In each pole of a circuit breaker, a short circuit of about 1,000 A must pull in a hinged steel armature. This part guides the magnetic field round the conductor and carries the armature.

Heights are from the bay floor, x forward from the rear face of the conductor.

- Conductor: upright strip, 9 x 1.2 mm, with 2 mm rivets at heights 7 and 13.
- Armature: hinged on a 2 mm pin at x = 10.7, height 25.5. Its ears measure 10.6 mm across. Its plate hangs upright at rest, from 3.8 to 5.3 mm behind the pivot, and is 15 mm wide from 9.8 to 16 mm below it.
- It swings back 8.5° and must then lie flat on the poles. At rest it needs a stop, against a light spring.
- Room: bay 19 mm wide; rear wall at x = -3.6; a rib up to height 3.2; a terminal above the rear part at 20.5; a post at x = 14.2; the trip bar at height 29.5.

The field needs a low-carbon steel path on three sides of the conductor, with the armature closing the fourth. I bend a channel from 2 mm DC01 in a progressive die and zinc plate it. It is 15 mm wide outside, matching the armature, and 11 inside, so the ears run between the cheeks with 0.2 mm each side.

The front edges of the cheeks are the poles. They slope 8.5° from upright, so the pulled-in armature lies flat on them instead of touching at one corner.

Each cheek rises into an arm with a 2.1 mm hole for the hinge pin. A second hole, 2.8 mm behind the hinge and 4.8 below it, takes another 2 mm pin. Its rear side is then 3.8 mm behind the hinge, exactly where the armature's front face must stop.

The back runs from height 3.5 to 19, clear of the rib below and the terminal above.

CAD program (OpenSCAD, mm):

```openscad
// Magnet yoke, in the breaker's coordinates: the rear face of the conductor
// is at x = -38.2, the bay floor at z = 3, the middle of the bay at y = 0.

$fn = 96;

WIDTH = 75;
DEPTH = 80.3;
PIN_PLAY = 0.1;
BEND_R = 1;
HEATER_X = -38.2;
RIVET_D = 2;
RIVETS_Z = [10, 16];
MAGNET_W = 15;
MAGNET_Z = [6.5, 22];
MAGNET_T = 2;
ARMATURE_T = 1.5;
ARMATURE = [-27.5, 28.5];
ARMATURE_FACE = -3.8;
ARMATURE_PULL = 8.5;
eps = 0.01;

function turned(p, angle) =
    [p.x * cos(angle) - p.y * sin(angle), p.x * sin(angle) + p.y * cos(angle)];

BACK_STOP = ARMATURE + [ARMATURE_FACE + RIVET_D / 2, -4.8];
POLE_TOP = ARMATURE + turned([ARMATURE_FACE - ARMATURE_T, -9], -ARMATURE_PULL);

// Corners of the cheek in x and z, each with its radius
MAGNET_CHEEK = [
    [HEATER_X - MAGNET_T - eps, MAGNET_Z[0], 0],
    [POLE_TOP.x - (POLE_TOP.y - MAGNET_Z[0]) * tan(ARMATURE_PULL), MAGNET_Z[0], 0.6],
    [POLE_TOP.x, POLE_TOP.y, 0.6],
    [-27.5, POLE_TOP.y, 2],
    [-24.4, 26, 3],
    [-24.4, 31.6, 3],
    [-30, 31.6, 3],
    [-36.4, MAGNET_Z[1], 0.6],
    [HEATER_X - MAGNET_T - eps, MAGNET_Z[1], 0]
];
MAGNET_HOLES = [ARMATURE, BACK_STOP];

function xy(c) = [c.x, c.y];
function unit(v) = v / norm(v);

// Points of the arc that rounds corner p between its neighbours a and b
function arc(a, p, b, radius) =
    let (
        u = unit(p - a),
        v = unit(b - p),
        turn = atan2(cross(u, v), u * v),
        side = sign(turn),
        start = p - u * radius * tan(abs(turn) / 2),
        centre = start + side * radius * [-u.y, u.x],
        steps = ceil($fn * abs(turn) / 360)
    )
    [for (i = [0 : steps]) centre + turned(start - centre, turn * i / steps)];

module rounded(corners) {
    n = len(corners);
    polygon([
        for (i = [0 : n - 1])
            let (c = corners[i])
            each c[2] == 0
                ? [xy(c)]
                : arc(xy(corners[(i + n - 1) % n]), xy(c), xy(corners[(i + 1) % n]), c[2])
    ]);
}

// Outline with its holes, extruded to both sides of the XZ plane
module plate(corners, thickness, holes, diameter) {
    rotate([90, 0, 0])
        linear_extrude(thickness, center = true)
            difference() {
                rounded(corners);
                for (place = holes)
                    translate(place) circle(d = diameter);
            }
}

// Bent strip around the conductor; the cheek outline cuts it open at the front
module bent() {
    y = MAGNET_W / 2 - MAGNET_T - BEND_R;

    module core() {
        translate([HEATER_X + BEND_R, -y])
            square([-HEATER_X - BEND_R, 2 * y]);
    }

    linear_extrude(DEPTH, center = true)
        difference() {
            offset(r = BEND_R + MAGNET_T) core();
            offset(r = BEND_R) core();
        }
}

module yoke() {
    difference() {
        intersection() {
            bent();
            plate(MAGNET_CHEEK, WIDTH, MAGNET_HOLES, RIVET_D + PIN_PLAY);
        }
        for (z = RIVETS_Z)
            translate([HEATER_X - MAGNET_T / 2, 0, z])
                rotate([0, 90, 0])
                    cylinder(d = RIVET_D + PIN_PLAY, h = 2 * MAGNET_T, center = true);
    }
}

yoke();
```
